A builder wants to count the turns of a robot car's 60 mm wheel with a fork light barrier. This part interrupts the beam.
- It sits on the free end of the motor's plastic shaft: 5.4 mm across, two flats 3.7 mm apart, flats from 1.9 to 9 mm out from the gearbox face.
- One pulse for every 12 mm of wheel travel, or finer.
- The fork's gap is 5 mm. Forks differ, so the builder must be able to set the part anywhere along the flats by hand, and it must stay there.
- Up to 240 rpm, indoors, no load.
- Nothing stands within 18 mm of the shaft's axis, but another such shaft begins 18 mm beyond this one's end.
- 80,000 a year, at the lowest cost.

A wheel turn is 188.5 mm, so 16 slots would just do. I use 20, which gives 9.4 mm a pulse and still leaves bars about 1.1 mm wide at their narrowest. The slots are 1.3 mm wide and run from radius 7.6 to 11.4 mm, inside a closed rim 25.75 mm across.

At 2.55 mm thick, the disc leaves about 1.2 mm on each side in the fork. Black ABS blocks the light and moulds in one straight shot.

It has to grip and yet slide, so there is no screw. The hole has 0.1 mm of play on the shaft, and four small ribs stand in from its flats, 3.48 mm apart over their crests. They crush by 0.11 mm a side as the disc goes on. A 0.3 mm chamfer on the gearbox side leads the shaft in.

The part in build123d (millimetres):

```python
"""Encoder disc."""

from build123d import *

SEAT_PLAY = 0.1  # on the diameter of moulded seats
LEAD_IN = 0.3
SHAFT_D = 5.4
SHAFT_FLATS = 3.7
DISC_D, DISC_T = 25.75, 2.55
DISC_SLOTS, DISC_SLOT_W, DISC_SLOT_IN, DISC_SLOT_OUT = 20, 1.3, 7.6, 11.4
DISC_GRIP, DISC_RIB_D, DISC_RIB_X = 0.22, 0.8, 1.1  # four crush ribs bite on the flats
UP = (Align.CENTER, Align.CENTER, Align.MIN)


def flatted(d, flats):
    """A circle with two flats that face along y."""
    with BuildSketch() as outline:
        Circle(d / 2)
        Rectangle(d + 1, flats, mode=Mode.INTERSECT)
    return outline.sketch


with BuildPart() as disc:
    with BuildSketch():
        Circle(DISC_D / 2)
        add(flatted(SHAFT_D + SEAT_PLAY, SHAFT_FLATS + SEAT_PLAY), mode=Mode.SUBTRACT)
        with PolarLocations((DISC_SLOT_IN + DISC_SLOT_OUT) / 2, DISC_SLOTS):
            Rectangle(DISC_SLOT_OUT - DISC_SLOT_IN, DISC_SLOT_W, mode=Mode.SUBTRACT)
    extrude(amount=DISC_T)
    chamfer([e for e in disc.edges().group_by(Axis.Z)[-1] if (e @ 0).length < SHAFT_D], LEAD_IN)
    with GridLocations(2 * DISC_RIB_X, SHAFT_FLATS - DISC_GRIP + DISC_RIB_D, 2, 2):
        Cylinder(DISC_RIB_D / 2, DISC_T - 2 * LEAD_IN, align=UP)

result = disc.part
```
